This ring hangs an AGV's drive wheel unit from the chassis. It stays still while the unit swivels beneath it and steers against its teeth. Depths count down from the chassis face.

1. Chassis: eight M10 and eight M8 screws alternating on a 176 mm circle, entering up to 17 mm.
2. 36 balls of 10 mm on a 146 mm circle, 10.5 deep, in four-point contact at 45°; the inner ring measures 145 there.
3. Flat seals, 153.6 across and 2 thick, rub at depths 3 and 18.
4. Module 2, 20° gears: 35 teeth at 145 mm centres, depth 7.5 to 20; 22 teeth at 132 mm, depth 10.5 to 18.5.
5. A 6 mm travel block, radius 79 to 103, hangs at depth 18 on two M5 screws at radius 91, 11.25° each side of one M10.
6. A swivelling stop reaches up to depth 19; its plate lies at 28.
7. Loads: 8 kN vertical, 4 kN sideways, 960 N m tilting, 1.65 kN at the teeth.
8. 300 a year.

The 145 mm centres with a 35-tooth pinion fix 110 teeth, 224 mm over the tips. I turn the ring from 42CrMo4, hob the teeth and induction harden only the raceway, 1.5 mm deep.

The teeth are 17 mm wide and cover both gears. Above them the boss is 200 mm across, below the 215 mm root circle, so the hob runs out over it.

The raceway is a pointed arch of 5.3 mm radius, which gives each ball its 45° contacts. Behind it, 4.9 mm of steel remains to the M10 threads. These run through the full 18 mm.

Underneath, a recess 208 mm across and 4 mm deep gives the travel block and the stop their room. It leaves 3.5 mm under the tooth roots, but only over the lowest 2 mm of the pinion's mesh. At the top, a 155 mm counterbore takes the upper seal.

The model, in CadQuery:

```python
"""Outer ring. z counts up from the plate that carries the stop; the chassis face is at z = 28, so depth is 28 - z."""

import math
import cadquery as cq

PITCH = {3: 0.5, 4: 0.7, 5: 0.8, 6: 1.0, 8: 1.25, 10: 1.5}
TAP_DRILL = {3: 2.5, 4: 3.3, 5: 4.2, 6: 5.0, 8: 6.8, 10: 8.5}
DRILL_POINT = 140
PRESSURE_ANGLE = 20
LEAD, EDGE = 0.5, 0.3  # lead-in chamfer, broken edge
STEER_M, STEER_RING, STEER_BACKLASH = 2, 110, 0.1
GEAR_LOW, GEAR_HIGH, RING_TOP, RING_BOSS_D, TOOTH_BEVEL = 6, 23, 28, 200, 1
CHASSIS_R, CHASSIS_HOLES = 88, 8
SEAL_ROOM_D = 155
RACE_D, RACE_LOW, RACE_HIGH, RACE_GAP, UNDERCUT_D = 146, 10, 25, 1, 208
RACE_Z = (RACE_LOW + RACE_HIGH) / 2
BALL_D = 10
ARCH_R = 5.3
BALL_PLAY = 0.02
BLOCK_RADII = (79, 103)
BLOCK_THREAD = 9
BLOCK_R, BLOCK_SCREW_ANGLE = sum(BLOCK_RADII) / 2, 90 / CHASSIS_HOLES


def polar(radius, angle):
    return radius * math.cos(math.radians(angle)), radius * math.sin(math.radians(angle))


def point_length(d):
    return d / 2 / math.tan(math.radians(DRILL_POINT / 2))


def drill_depth(size, thread):
    return thread + 3 * PITCH[size]


def tapped(size, thread):
    """A blind tapped hole that runs up from the origin."""
    core, deep = TAP_DRILL[size], drill_depth(size, thread)
    return (
        cq.Workplane("XZ")
        .polyline([
            (0, 0), (size / 2, 0), (size / 2, thread),
            (core / 2, thread), (core / 2, deep), (0, deep + point_length(core)),
        ])
        .close()
        .revolve(360, (0, 0, 0), (0, 1, 0))
    )


def tip_d(module, teeth):
    return module * (teeth + 2)


def half_tooth(module, teeth, backlash, radius):
    """Half the angle that an involute tooth takes up at a radius."""
    pressure = math.radians(PRESSURE_ANGLE)
    here = math.acos(min(1, module * teeth / 2 * math.cos(pressure) / radius))
    thickness = module * math.pi / 2 - backlash
    return math.degrees(thickness / (module * teeth) + math.tan(pressure) - pressure - math.tan(here) + here)


def tooth_gaps(module, teeth, backlash, height):
    """The gaps of an external gear, with a tooth on +x."""
    root, tip = module * (teeth / 2 - 1.25), tip_d(module, teeth) / 2 + 0.2
    start = max(root + 0.25 * module, module * teeth / 2 * math.cos(math.radians(PRESSURE_ANGLE)))
    radii = [start + (tip - start) * share for share in (0, 0.4, 1)]
    angles = [half_tooth(module, teeth, backlash, r) for r in radii]
    foot = angles[0] + math.degrees(0.15 * module / root)
    near = [polar(r, a) for r, a in zip(radii, angles)]
    far = [polar(r, 360 / teeth - a) for r, a in zip(radii, angles)]
    gap = (
        cq.Workplane("XY")
        .moveTo(*near[0])
        .threePointArc(near[1], near[2])
        .lineTo(*far[2])
        .threePointArc(far[1], far[0])
        .lineTo(*polar(root, 360 / teeth - foot))
        .lineTo(*polar(root, foot))
        .close()
        .extrude(height)
        .val()
    )
    return cq.Workplane("XY").polarArray(0, 0, 360, teeth).eachpoint(lambda loc: gap.moved(loc))


ARCH_OFFSET = (ARCH_R - BALL_D / 2 - BALL_PLAY) / math.sqrt(2)
STEER_TIP = tip_d(STEER_M, STEER_RING)
BLOCK_SCREW_ANGLES = (90 - BLOCK_SCREW_ANGLE, 90 + BLOCK_SCREW_ANGLE)

tip_r, boss_r, seal_r = STEER_TIP / 2, RING_BOSS_D / 2, SEAL_ROOM_D / 2
bore_r, undercut_r = (RACE_D + RACE_GAP) / 2, UNDERCUT_D / 2
OUTER_RING = [
    (tip_r - TOOTH_BEVEL, GEAR_LOW),
    (tip_r, GEAR_LOW + TOOTH_BEVEL),
    (tip_r, GEAR_HIGH - TOOTH_BEVEL),
    (tip_r - TOOTH_BEVEL, GEAR_HIGH),
    (boss_r, GEAR_HIGH),
    (boss_r, RING_TOP - LEAD),
    (boss_r - LEAD, RING_TOP),
    (seal_r + EDGE, RING_TOP),
    (seal_r, RING_TOP - EDGE),
    (seal_r, RACE_HIGH),
    (bore_r + EDGE, RACE_HIGH),
    (bore_r, RACE_HIGH - EDGE),
    (bore_r, RACE_LOW + EDGE),
    (bore_r + EDGE, RACE_LOW),
    (undercut_r, RACE_LOW),
    (undercut_r, GEAR_LOW + LEAD),
    (undercut_r + LEAD, GEAR_LOW),
]


def raceway():
    """A four-point raceway, a pointed arch in section."""
    middle = RACE_D / 2 - ARCH_OFFSET
    half_width = math.sqrt(ARCH_R**2 - ARCH_OFFSET**2)
    half_height = ARCH_R - ARCH_OFFSET
    return (
        cq.Workplane("XZ")
        .moveTo(middle - half_width, RACE_Z)
        .threePointArc((middle, RACE_Z + half_height), (middle + half_width, RACE_Z))
        .threePointArc((middle, RACE_Z - half_height), (middle - half_width, RACE_Z))
        .close()
        .revolve(360, (0, 0, 0), (0, 1, 0))
    )


ring = cq.Workplane("XZ").polyline(OUTER_RING).close().revolve(360, (0, 0, 0), (0, 1, 0))
ring = ring.cut(raceway())

# the chassis face: 8 x M10 and 8 x M8 on PCD 176, for screws that enter 17 at most, round an opening of 156
for size, start_angle in ((10, 0), (8, 180 / CHASSIS_HOLES)):
    ring = ring.cut(
        cq.Workplane("XY", origin=(0, 0, RACE_LOW))
        .polarArray(CHASSIS_R, start_angle, 360, CHASSIS_HOLES)
        .circle(size / 2)
        .extrude(RING_TOP - RACE_LOW)
    )

for angle in BLOCK_SCREW_ANGLES:
    ring = ring.cut(tapped(5, BLOCK_THREAD).translate((*polar(BLOCK_R, angle), RACE_LOW)))

ring = ring.cut(tooth_gaps(STEER_M, STEER_RING, STEER_BACKLASH, RING_TOP))

result = ring
```
